One of two arms on which a robot's lid swings through 85 degrees. Datum: the hinge axis with the lid shut; "behind" is toward the lid's free edge.

1. A fixed 5 mm pin enters from the inboard side and reaches 10.8 mm in. It runs in a flanged bush, 7 mm outside and 11 mm long under its flange. Nobody may be able to drive the pin out from the other side.
2. The lid's brace is a flat plate whose top is 29.5 mm above the axis, from 70 mm behind it. M4 screws come up through it 86 and 104 mm behind, in pairs 12 mm apart.
3. Keep clear of the lid's inner panel, 25 mm up from 58 mm behind, and of the body's edge, 11 mm up from 20 mm behind.
4. The lid's skin is close in front: its inside is 2 mm behind the axis at 24 mm up, and 9 mm behind at 34 mm up. The skin ends 8 mm up, right over the axis.
5. Up to 200 N at the pin. Outdoors; 150 a year.

The way from pin to plate is a gooseneck: straight up close behind the skin, then back over the body's edge and the panel. A folded strip could not hold the bush, so the arm is milled from a 6061 block, 24 mm wide.

The bush's hole is blind, 13 mm deep with a drill point beyond. About 9 mm of metal closes the outer side, and the pin can't be driven out.

The neck is only some 5 mm thick near the knuckle, because the skin leaves no more room in front. Its outer corner is rounded to 20 mm to follow the skin, and the inner one to 13 mm.

The level part is 8 mm thick and lies on the brace. With 200 N at the pin, the first pair of screws sees 200 x 86 / 171 = 100 MPa, against a yield of about 240. Four M4 threads go right through it.

The model, in build123d:

```python
"""Left lid arm, with the lid shut. The hinge axis is z, which points outboard from the middle of the arm's width; x points behind the axis, y up."""

import math
from build123d import *

PANEL_Z = 608
PANEL_T = 4
BRACE_T = 4
BRACE_BOND = 0.5  # the line of elastic glue under the brace
BRACE_Z = PANEL_Z + PANEL_T + BRACE_BOND
HINGE_Z = 587
LEAF_W = 24
KNUCKLE_R = 5.5
LID_ARM_T, LID_ARM_L, LID_ARM_SCREWS = 8, 112, [(u, v) for u in (86, 104) for v in (-6, 6)]  # behind the hinge axis, and from the middle of the arm's width
HINGE_BUSH = (5, 7, 12, 9.5)
HINGE_BORE = 13


def tan(angle):
    return math.tan(math.radians(angle))


def polar(r, angle):
    return r * math.cos(math.radians(angle)), r * math.sin(math.radians(angle))


def frame(origin, z, x=None):
    """A place by its origin, the way its z points and, where that matters, its x."""
    return (Plane(origin, x_dir=x, z_dir=z) if x else Plane(origin, z_dir=z)).location


def outline(points, plane=Plane.XY):
    """A face inside the corners (u, v) or (u, v, radius)."""
    corners, marks = [Vector(*p[:2]) for p in points], []
    for k, here in enumerate(corners):
        a, b = (corners[k - 1] - here).normalized(), (corners[(k + 1) % len(corners)] - here).normalized()
        r, half = points[k][2] if len(points[k]) > 2 else 0, math.acos(max(-1, min(1, a.dot(b)))) / 2
        marks.append([here + a * (r / math.tan(half)), here + (a + b).normalized() * (r / math.sin(half) - r), here + b * (r / math.tan(half))] if r else [here])
    edges = []
    for last, mark in zip(marks[-1:] + marks, marks):
        if (mark[0] - last[-1]).length > 1e-6:
            edges.append(Edge.make_line(last[-1], mark[0]))
        if len(mark) == 3:
            edges.append(Edge.make_three_point_arc(*mark))
    face = Face(Wire(edges))
    return (face if face.normal_at().Z > 0 else -face).moved(plane.location)


def section(points):
    """Half a section (radius, z) to revolve about z."""
    return outline(points, Plane.XZ)


def off_knuckle(slope, side, y, radius):
    """A flank that leaves the knuckle ahead of (1) or behind (-1) its axis and rises at a slope to a rounded corner at the height y."""
    start = polar(KNUCKLE_R, slope + 90 * side)
    return [start, (start[0] + (y - start[1]) / tan(slope), y, radius)]


LID_ARM_SOLE = BRACE_Z + BRACE_T - HINGE_Z


def lid_arm_outline():
    """A gooseneck that rises from the knuckle inside the lid's skin, and passes over the body's edge and the lid's panel to lie on the brace."""
    y, top = LID_ARM_SOLE, LID_ARM_SOLE + LID_ARM_T
    with BuildSketch() as side:
        Circle(KNUCKLE_R)
        add(outline([*off_knuckle(82, -1, y, 13), (LID_ARM_L, y), (LID_ARM_L, top, 1), (3.5, top, 20), (1.5, 0)]))
        fillet(side.vertices().sort_by_distance((0, KNUCKLE_R))[0], 6.5)
    return side.sketch


def lid_arm_mouth(j):
    """On the inboard face of the left (-1) or right (1) arm."""
    return frame((0, 0, j * LEAF_W / 2), (0, 0, j))


j = -1

r = HINGE_BUSH[1] / 2
with BuildPart() as arm:
    extrude(lid_arm_outline(), amount=LEAF_W / 2, both=True)
    with Locations(lid_arm_mouth(j)):
        add(Solid.revolve(section([(0, 0), (r, 0), (r, -HINGE_BORE), (0, -HINGE_BORE - 0.6 * r)]), 360, Axis.Z), mode=Mode.SUBTRACT)
    with Locations(*[(u, LID_ARM_SOLE, v) for u, v in LID_ARM_SCREWS]):
        Cylinder(2, 2 * LID_ARM_T, rotation=(90, 0, 0), mode=Mode.SUBTRACT)  # tapped M4

result = arm.part
```
